- Job: in a toy ball, brake the core against the propeller's reaction, 2.7 mN m, in the air that comes down from the propeller. The core settles near 2,600 rpm.
- Datum: core axis, z 0 at the ball's seam.
- Pod inside: radius 13.3 mm, three notches at 30, 150 and 270°, 2.2 mm wide at the floor, open upward, floors at z -15.2.
- Lid above: sits at z 1.5, spigot radius 13.5 mm down to z -0.2. Its six cooling slots, 2.4 mm wide, at -7, 21, 113, 141, 233 and 261°, must stay open.
- Propeller above: radius 35.5 mm, tips between z 5 and 10.
- Light strip: 4 x 0.25 mm with 0.8 mm lamps, rising at 0° on radius 38.7 mm. It must never touch the blades, and pulls outward with up to 0.6 N.
- The cage's posts begin at radius 43 mm.
- 300,000 a year.

Six vanes take the braking torque, from a hub round the pod out to a ring at radius 37.7 to 40.3 mm that ties their tips. PP keeps this wide piece light, and moulding forms the curved vanes without slides, because the parting follows their mid surface. The vanes are 0.78 mm thick.

Three keys, 2 mm wide and 2 mm high, drop into the pod's notches. At about 13 mm radius they share 2.7 / 13 = 0.2 N, so small keys will do. The lid then shuts the hub in, and six slots through the hub's upper edge continue its cooling slots.

The strip gets a closed guide on the ring, up to z 10, as high as the blade tips. Its inner face stands at 37.4 mm, 1.9 mm clear of them. The slot is about 1.2 mm deep at its narrowest, so the lamps can be threaded through. The guide's outer corners reach 41 mm, 2 mm inside the posts.

CAD program (CadQuery, mm):

```python
"""Vane rotor."""

from math import atan, cos, degrees, hypot, radians, tan
import cadquery as cq

DRAFT = 1.0
BORE_DRAFT = 0.7
WALL = 0.8
CAMBER = 0.07
HUB_R, HUB_IN, HUB_Z, HUB_TOP, HUB_DRAFT = 14.75, 13.4, -15.2, 1.5, 1.0
RING_IN, RING_OUT, RING_Z, RING_TOP = 37.7, 40.3, 0.3, 1.8
VANES, VANE_AT, VANE_T = 6, -13, 0.78
VANE = [(12.5, 5.0, -4.9, 0.6, -13.6), (21, 6.8, -2.7, -0.1, -12.7), (30, 6.8, -0.4, -2.3, -8.9), (38.3, 5.2, 1.0, -4.2, -3.5)]
GUIDE_X, GUIDE_W, GUIDE_TOP, GUIDE_WALL = 37.4, 6.6, 10.0, 1.1
GUIDE_SLOT = 1.2  # the strip's lamps pass it
KEYS, KEY_AT, KEY_W, KEY_H = 3, 30, 2.0, 2.0
VENT_PAIRS = (7, 127, 247)
VENTS = [centre + side for centre in VENT_PAIRS for side in (-14, 14)]
VENT_W, VENT_IN, VENT_Z = 2.4, 11.0, -3.5
POD_R = 13.15
STRIP_W = 4.0


def slope(angle):
    return tan(radians(angle))


def turned(body, angle):
    return body.rotate((0, 0, 0), (0, 0, 1), angle)


def around(body, count, start=0):
    """Copies of a body, evenly spaced about the z axis."""
    return cq.Workplane("XY").polarArray(0, start, 360, count).eachpoint(lambda loc: body.val().moved(loc))


def tapered_block(x0, x1, width, z0, z1, draft=DRAFT):
    """A rib along x, full size at z0 and narrowing toward z1."""
    return cq.Workplane("XY", origin=((x0 + x1) / 2, 0, z0)).rect(x1 - x0, width).extrude(z1 - z0, taper=draft)


def blade_line(row, reach=0.5):
    """Trailing edge, crown and leading edge of a blade's cambered mid line; reach past 0.5 carries it on beyond the edges."""
    x, y1, z1, y0, z0 = row
    crown = CAMBER * hypot(y1 - y0, z1 - z0)
    return [cq.Vector(x, (y0 + y1) / 2 + s * (y1 - y0), (z0 + z1) / 2 + s * (z1 - z0) + crown * (1 - 4 * s * s)) for s in (-reach, 0, reach)]


def parabola(points):
    return cq.Edge.makeSpline(points, parameters=[0, 0.5, 1])


def blade(rows, thickness):
    """A twisted blade along +x, with a narrow upright land at each edge."""
    sections = []
    for row in rows:
        line = blade_line(row)
        mid = parabola(line)
        ways = [mid.tangentAt(k / 2) for k in range(3)]
        top, bottom = [[p + cq.Vector(0, 0, side * thickness / 2 * w.Length / abs(w.y)) for p, w in zip(line, ways)] for side in (1, -1)]
        sections.append(cq.Wire.assembleEdges([parabola(top), cq.Edge.makeLine(top[2], bottom[2]), parabola(bottom[::-1]), cq.Edge.makeLine(bottom[0], top[0])]))
    return cq.Workplane(obj=cq.Solid.makeLoft(sections))


def under_blade(rows, floor, reach=0.6, lift=0.0):
    """What lies under a blade's mid surface, which runs on past both edges; its sides have 3 degrees of draft."""
    sections = []
    for row in rows:
        line = [p + cq.Vector(0, 0, lift) for p in blade_line(row, reach)]
        feet = [cq.Vector(p.x, p.y + (1 if p.y > line[1].y else -1) * (p.z - floor) * slope(3), floor) for p in (line[2], line[0])]
        corners = [line[2], *feet, line[0]]
        sections.append(cq.Wire.assembleEdges([parabola(line), *[cq.Edge.makeLine(a, b) for a, b in zip(corners, corners[1:])]]))
    return cq.Workplane(obj=cq.Solid.makeLoft(sections))


def under_ring():
    """The room under the ring. Its inner wall, four facets a vane, ends the vanes' tips."""
    top, facets = RING_Z + 0.1, 4 * VANES
    height = top - HUB_Z
    wall_draft = degrees(atan((0.9 - 0.05) * cos(radians(180 / facets)) / height))
    core = cq.Workplane("XY", origin=(0, 0, top)).polygon(facets, 2 * (RING_IN - 0.05)).extrude(-height, taper=wall_draft)
    room = cq.Workplane("XY", origin=(0, 0, HUB_Z)).circle(2 * RING_OUT).extrude(height)
    return room.cut(turned(core, VANE_AT + 0.5 * 360 / facets + 0.7))


def guide_slot():
    """The strip's way through its guide, wider at the top, where it is threaded in."""
    return tapered_block(GUIDE_X + GUIDE_WALL - 0.08, GUIDE_X + GUIDE_WALL + GUIDE_SLOT + 0.08, STRIP_W + 0.55, GUIDE_TOP, RING_Z, 0.5)


lean, inner_lean = [(HUB_TOP - HUB_Z) * slope(draft) for draft in (HUB_DRAFT, BORE_DRAFT)]
bore = cq.Workplane("XY").circle(HUB_R - 0.5).extrude(-2 * HUB_Z, both=True)
one = turned(blade(VANE, VANE_T), VANE_AT).cut(under_ring()).cut(turned(bore, 180))

# Under each vane the hub's wall leans the other way, as the lower mould half forms it.
foot_wall = (
    cq.Workplane("XZ")
    .polyline([(HUB_R - 0.6, HUB_Z), (HUB_R + 0.04, HUB_Z), (HUB_R + 0.04 + lean, HUB_TOP), (HUB_R - 0.6, HUB_TOP)])
    .close()
    .revolve(360, (0, 0, 0), (0, 1, 0))
)
foot = turned(under_blade(VANE, HUB_Z - 3, 0.62, 0.15), VANE_AT).intersect(turned(foot_wall, 180))

hub = [(HUB_IN, HUB_Z), (HUB_R, HUB_Z), (HUB_R - lean, HUB_TOP), (HUB_IN + inner_lean, HUB_TOP)]
ring = [(RING_IN, RING_Z), (RING_OUT - 0.4, RING_Z), (RING_OUT, RING_Z + 0.4), (RING_OUT, RING_TOP - 0.4), (RING_OUT - 0.4, RING_TOP), (RING_IN, RING_TOP)]
part = turned(cq.Workplane("XZ").polyline(hub).close().polyline(ring).close().revolve(360, (0, 0, 0), (0, 1, 0)), 35)
part = part.union(around(foot, VANES)).union(around(one, VANES))

# The guide encloses the light strip over the whole height of the blade tips, 1.9 mm clear of them, and takes its pull as the core spins.
part = part.union(tapered_block(GUIDE_X, GUIDE_X + 2 * GUIDE_WALL + GUIDE_SLOT, GUIDE_W, RING_Z, GUIDE_TOP, 0.5))
part = part.cut(guide_slot())

key = tapered_block(POD_R - WALL + 0.2, HUB_IN + 0.4, KEY_W, HUB_Z, HUB_Z + KEY_H)
part = part.union(around(key, KEYS, KEY_AT))

# The cooling slots over the pod's shoulder, wider at the top.
vent = cq.Workplane("XY", origin=(VENT_IN + 2.5, 0, VENT_Z)).slot2D(5, VENT_W).extrude(HUB_TOP + 1 - VENT_Z, taper=-DRAFT)
for angle in VENTS:
    part = part.cut(turned(vent, angle))

result = part
```
